An auger in two halves is driven from its middle by this shaft, at 45 r/min and with up to 350 N m; if one half jams, that side takes it all. From the shaft's middle, a bronze worm wheel with a 30 mm bore and a hub 34 mm wide is centred at 0, and its bore can be broached to suit. A 6205 bearing (25 mm bore, 15 wide) follows on each side of the hub, then a seal on a 25 mm seat up to 43 mm. The auger tubes start at 44 mm, have a 25 mm bore, and are held by an M10 bolt across each, 72 mm out. Silty water surrounds the ends. 60 per year.

The weakest place is the cross hole. There a 25 mm shaft with a 10.5 mm hole keeps a torsion modulus of roughly 1,970 mm³, so 350 N m give about 177 MPa. That asks for 42CrMo4 rather than plain steel.

The wheel sits on a 29.96 mm middle section, as long as its hub. The bearings are pressed on against its ends and so hold the wheel in place. Their seats are 25.012 mm, tight because the shaft turns under its load.

Two opposed 8 × 7 × 32 keys drive the wheel. One alone would press the bronze with 23.3 kN / (3 × 24) = 324 MPa; two halve it to 162.

Beyond 43 mm the ends drop to 24.96 mm, so the tubes slide on. The shaft is 190 mm long and fills 51 mm of each tube. It is turned, keywayed, cross drilled and zinc plated, all but the 25.012 mm seats. These are ground to size and masked from the zinc: a coat of 8 µm would bring them to 25.028 mm and use up the bearings' play.

The part in CadQuery (millimetres):

```python
"""Gear shaft."""

import cadquery as cq

SIDES = (-1, 1)  # right, left
BALL_FIT = 0.012
SLIP = 0.04  # clearance of a hub or pilot, taken off the shaft
TUBE_Y = 44
SHAFT_D, CROSS_BOLT_AT, CROSS_HOLE = 25, 28, 10.5
WHEEL_HUB_W = 34
WHEEL_BORE = 30
GEAR_SHAFT_L = 190
B6205_BORE = 25
KEY_8_LONG = (8, 7, 32, 4)  # DIN 6885 A: w, h, length, shaft_depth


def shaft_keyway(key, shaft, z):
    """A closed keyway on the +x side of a shaft along z."""
    w, h, length, shaft_depth = key
    return (
        cq.Workplane("YZ")
        .workplane(offset=shaft / 2 - shaft_depth)
        .center(0, z)
        .slot2D(length, w, 90)
        .extrude(h)
    )


ends = cq.Workplane("XY").cylinder(GEAR_SHAFT_L, (SHAFT_D - SLIP) / 2).faces("<Z or >Z").edges().chamfer(1)
seats = cq.Workplane("XY").cylinder(2 * (TUBE_Y - 1), (B6205_BORE + BALL_FIT) / 2)
hub = cq.Workplane("XY").cylinder(WHEEL_HUB_W, (WHEEL_BORE - SLIP) / 2).faces("<Z or >Z").edges().chamfer(0.5)

keyway = shaft_keyway(KEY_8_LONG, WHEEL_BORE, 0)
cross_holes = (
    cq.Workplane("XZ")
    .pushPoints([(0, s * (TUBE_Y + CROSS_BOLT_AT)) for s in SIDES])
    .circle(CROSS_HOLE / 2)
    .extrude(SHAFT_D, both=True)
)

shaft = (
    ends.union(seats)
    .union(hub)
    .cut(keyway)
    .cut(keyway.rotate((0, 0, 0), (0, 0, 1), 180))
    .cut(cross_holes)
)

result = shaft
```
